Everything a pipette measures depends on this piston. A stroke of 12.7 mm must displace 202 µL of air, and the whole instrument may be wrong by 1.6 µL at most.

It runs through a fixed rubber lip, whose bore is 4.26 mm when free. Take the lip's lower edge as zero, with the plunger up at 200 µL.
- Holder: lower face at +34.7, with a socket 3.95 mm across and 6 mm deep. It moves the piston.
- Retainer: a 4.7 mm bore just above the seal.
- Shaft: below the lip the bore is at least 4.84 mm down to −18.5, then closes in.
- Travel: 15.2 mm down from the 200 µL position, including blow-out. Calibration can lift the piston 0.64 mm above it, and the lip must still seal.

At assembly the piston is pushed through the lip from above. Drag there is about 1 N, an estimate still to be tested. It meets sample vapour, ethanol, silicone grease and steam at 121 °C. Plan for 40,000 a year.

202 µL over 12.7 mm is 15.9 mm², which is a 4.5 mm piston. An error of 0.01 mm on that diameter changes the volume by 0.9 µL, over half of what is allowed. So I turn the piston from 316 stainless bar, then grind and polish the outside. The steel bears vapour and steam, and the smooth face spares the lip.

- **Length:** 43 mm. That is 6 mm in the holder, 34.7 mm down to the lip and 2.3 mm beyond it.
- **Lead-in:** the end tapers from 4.5 to 3.7 mm over 1.2 mm. The lip's bore is smaller than the piston, and a square edge could cut it. With the piston 0.64 mm high, the full diameter still reaches about 0.5 mm past the lip.
- **Lower end of travel:** it comes to −17.5, 1 mm short of where the bore closes in.
- **Shank:** 4 mm across and knurled, for a press fit in the 3.95 mm socket. It is 7 mm long, so the shoulder stays 1 mm clear of the holder.

The part in OpenSCAD (millimetres):

```openscad
// Piston. Heights count up from its lower end, which is at -2.3 from the lip's lower edge with the plunger up at 200 uL.

$fn = 96;

piston_d = 4.5;
piston_l = 43;
piston_lead = 1.2;
shank_d = 4;
shank_l = 7;

r = piston_d / 2;
shank = shank_d / 2;
shoulder = piston_l - shank_l;

module piston() {
    rotate_extrude()
        polygon([
            [0, 0],
            [r - 0.4, 0],
            [r, piston_lead],
            [r, shoulder],
            [shank, shoulder],
            [shank, piston_l - 0.3],
            [shank - 0.3, piston_l],
            [0, piston_l]
        ]);
}

piston();
```
